The trunk of a small humanoid robot turns on one servo at the waist, 90 degrees each way. This piece guards that servo against tilting when the robot is knocked or falls.
- Measured from the servo's face, a 1.2 mm fixed sheet comes first. A 17.0 mm disc on the output rises to 5.2 mm.
- The trunk's aluminium floor sits on the disc. Its flat underside is at 5.2 mm and reaches at least 15.5 mm from the axis all round.
- Screws of 2 mm enter the servo 8 mm to each side, at 8 mm ahead of the axis and 28 mm behind it. The servo's motor end counts as its rear here, though it points to the robot's front. Their heads are 3.8 mm wide.
- Both arms held forward with their loads tilt the trunk with about 0.8 N m. A fall gives more.
- The heights scatter by 0.17 mm, and normal turning must stay free.
- No grease: the battery lies just above.
- 1,000 a year.

An aluminium floor will slide on this piece without grease, so I choose acetal. Glass-filled nylon would be stiffer but would score the aluminium. At this shape and volume it is injection moulded.

The bearing face is a ring 31 mm across, as wide as the floor's underside allows, because a wide ring catches the tilt early and with less force. It stands 3.8 mm above the sheet, which leaves 0.2 mm of play, just over the scatter. It touches at about 0.75 degrees, and 0.8 N m would load its edge with 0.8 / 0.0155 = 52 N. The ring is 1.8 mm thick and starts 13.7 mm from the axis, just outside the front screw heads, which end at 13.2 mm.

Under it a 1.8 mm plate runs back to the rear screws. The 17.3 mm bore steadies the disc against side loads.

The part in CadQuery (millimetres):

```python
"""Waist supporter. The waist's plain bearing: the horn, which is the disc on the output, turns in its bore, and the trunk's floor over its ring, which bears when a knock or a fall tilts the trunk.
z = 0 is the top of the fixed sheet, 1.2 above the servo's face; x points to the servo's front, away from its motor end."""

import cadquery as cq

SERVO_TAIL = 30.5
SERVO_SIDE = 10.5
MOUNT_NOSE = 8
MOUNT_TAIL = -28
MOUNT_Y = 8
CLEAR = 2.2
SHEET = 1.2
LAP = 10.7  # the fixed sheet's edge beside the servo, from its axis
TAIL_LAP = SERVO_TAIL + LAP - SERVO_SIDE
FINE_DRAFT = 0.5
WALL = 1.8
HORN_TOP = 5.2
SUPPORT_TAIL = TAIL_LAP
SUPPORT_SIDE = 12
SUPPORT_CORNER = 2.5
SUPPORT_PLAY = 0.2
SUPPORT_BORE = 17.3
THRUST_R = 15.5  # the ring that the chest floor turns over


def mounts(*xs):
    return [(x, way * MOUNT_Y) for x in xs for way in (1, -1)]


top = HORN_TOP - SUPPORT_PLAY - SHEET

tail = (
    cq.Workplane("XY")
    .box(SUPPORT_TAIL, 2 * SUPPORT_SIDE, WALL, centered=(False, True, False))
    .translate((-SUPPORT_TAIL, 0, 0))
    .edges("|Z and <X")
    .fillet(SUPPORT_CORNER)
)

ring_profile = (
    cq.Sketch()
    .polygon([
        (THRUST_R - WALL, WALL),
        (THRUST_R, WALL),
        (THRUST_R - 0.05, top),
        (THRUST_R - WALL + 0.05, top),
        (THRUST_R - WALL, WALL),
    ])
    .vertices(">Y")
    .fillet(0.3)
    .reset()
)
ring = cq.Workplane("XZ").placeSketch(ring_profile).revolve(360, (0, 0), (0, 1))

bore = (
    cq.Workplane("XY", origin=(0, 0, -0.1))
    .circle(SUPPORT_BORE / 2)
    .extrude(top + 0.1, taper=-FINE_DRAFT)
)
holes = (
    cq.Workplane("XY")
    .pushPoints(mounts(MOUNT_NOSE, MOUNT_TAIL))
    .circle(CLEAR / 2)
    .extrude(top)
)

bearing = (
    cq.Workplane("XY")
    .circle(THRUST_R)
    .extrude(WALL)
    .union(tail)
    .union(ring)
    .cut(bore)
    .cut(holes)
)

result = bearing
```
